Background: a parallel gripper loads round bars of 20 to 30 mm, and some flat work, into machines. Each jaw needs a finger.

Requirements, measured from the gripper's middle with the jaws shut and down from the jaw's finger face:

- The finger face has two M6 threads, 23.5 and 43.5 mm out, each with a seat for a 10 mm centring sleeve that stands about 3 mm proud.
- Each jaw opens 10 mm outward.
- Grip centre 80 mm down, with no part more than 100 mm down.
- Grip force 330 N per finger.
- Bars must centre themselves; the contact should gain grip over flat pads.
- The fastenings must be reachable with the gripper on the robot, from the fingertip side.
- Low mass, since it is accelerated at every stroke. Coolant and chips.
- 20,000 a year.

Bars centre themselves in a V. At 120 degrees it presses them 1/sin 60 = 1.15 times as hard as a flat pad. Its root lies 10.5 mm from the middle when shut, so it takes bars from 18.2 mm; its 5 mm depth carries them up to 34.6 mm. Flat work bears on the two strips left beside the V, each about 1 mm wide. A 7 mm slot runs along the root.

The leg is 17 x 20 mm. The inner screw lies right above it, so an 11 mm bore runs up through the leg for head and key. Even so, at the foot 330 x 66 / 879 = 25 N/mm², which is little for 7075. A 5.5 mm radius eases that corner. The foot is 14 mm thick, with 8 mm between screw heads and jaw, of which the sleeves' seats take 3 mm.

It is milled from 7075 and anodised: light, and its outline is a single profile.

The model, in CadQuery:

```python
"""A finger. x counts from the gripper's middle with the jaws shut; depths count from the gripper's mounting face, 65 mm above the jaw's finger face."""

import math
import cadquery as cq

CLEAR = {2: 2.4, 2.5: 2.9, 3: 3.4, 4: 4.5, 6: 6.6}  # ISO 273 medium
LEAD = 0.3  # lead-in at the mouth of threads and seats
PRISM_ANGLE = 120  # of the V in a fingertip
RIGHT = (1, 0, 0)
LEFT = (-1, 0, 0)
BACK = (0, 1, 0)

A_LENGTH = 104
A_JAW_SEAT = 65
A_FINGER_WIDTH, A_FINGER_SCREW_X = 20, (23.5, 43.5)
A_FINGER_LEG, A_FINGER_FOOT_BOTTOM, A_FINGER_R = (15, 32), 79, 5.5
A_KNEE_LEVEL, A_TIP_X, A_TIP_TOP, A_TIP_BOTTOM = 131, (5.5, 13), 135, 155
A_PRISM = (5, 5.5)  # depth and root radius: bars of 18.2 to 34.6 lie on its flanks
A_TIP_SLOT, A_TIP_SLOT_X, A_TIP_SLOT_TOP = 7, 11, 139
A_FINGER_SCREW_SEAT, A_FINGER_BORE = 73, 11
A_SLEEVE = (10, 6.4, 5.8)
A_FINGER_PROFILE = [(A_FINGER_LEG[0], A_JAW_SEAT), (A_LENGTH / 2, A_JAW_SEAT), (A_LENGTH / 2, A_FINGER_FOOT_BOTTOM),
                    (A_FINGER_LEG[1], A_FINGER_FOOT_BOTTOM), (A_FINGER_LEG[1], A_KNEE_LEVEL), (A_TIP_X[1], A_TIP_BOTTOM),
                    (A_TIP_X[0], A_TIP_BOTTOM), (A_TIP_X[0], A_TIP_TOP), (A_FINGER_LEG[0], A_TIP_TOP)]
A_FINGER_HOLES = [(x, 0) for x in A_FINGER_SCREW_X]


def plan(depth):
    """Sketches in x and y, at a depth under the mounting face; extrudes upward."""
    return cq.Workplane("XY", origin=(0, 0, -depth))


def side(y):
    """Sketches in x and depth; extrudes toward the back."""
    return cq.Workplane(cq.Plane((0, y, 0), RIGHT, BACK))


def end(x):
    """Sketches in y and depth; extrudes toward the left."""
    return cq.Workplane(cq.Plane((x, 0, 0), BACK, LEFT))


def corner(x, depth):
    return cq.selectors.NearestToPointSelector((x, 0, -depth))


def prism(face, deep):
    """The corners of a V in a gripping face that looks toward the middle."""
    half = deep * math.tan(math.radians(PRISM_ANGLE / 2))
    return [(face, -half), (face + deep, 0), (face, half)]


finger = (
    side(0)
    .polyline(A_FINGER_PROFILE)
    .close()
    .extrude(A_FINGER_WIDTH / 2, both=True)
    .edges(corner(*A_FINGER_PROFILE[3]) + corner(*A_FINGER_PROFILE[8]))
    .fillet(A_FINGER_R)
    .faces("|Y")
    .edges()
    .chamfer(LEAD)
)

# prism for round work
vee = (
    plan(A_TIP_BOTTOM)
    .polyline(prism(A_TIP_X[0], A_PRISM[0]))
    .close()
    .extrude(A_TIP_BOTTOM - A_KNEE_LEVEL)
    .edges("|Z")
    .edges(">X")
    .fillet(A_PRISM[1])
)

# slot in its root
slot = (
    end(A_TIP_SLOT_X)
    .center(0, A_TIP_BOTTOM)
    .slot2D(2 * (A_TIP_BOTTOM - A_TIP_SLOT_TOP), A_TIP_SLOT, 90)
    .extrude(A_TIP_SLOT_X)
)

# screw holes: bores from below, sleeve seats from above
bores = (
    plan(A_TIP_BOTTOM)
    .pushPoints(A_FINGER_HOLES)
    .circle(A_FINGER_BORE / 2)
    .extrude(A_TIP_BOTTOM - A_FINGER_SCREW_SEAT)
)

result = (
    finger.cut(vee)
    .cut(slot)
    .cut(bores)
    .copyWorkplane(plan(A_JAW_SEAT))
    .pushPoints(A_FINGER_HOLES)
    .cboreHole(CLEAR[6], A_SLEEVE[0], 3)
    .faces(">Z")
    .edges("%CIRCLE")
    .chamfer(LEAD)
)
```
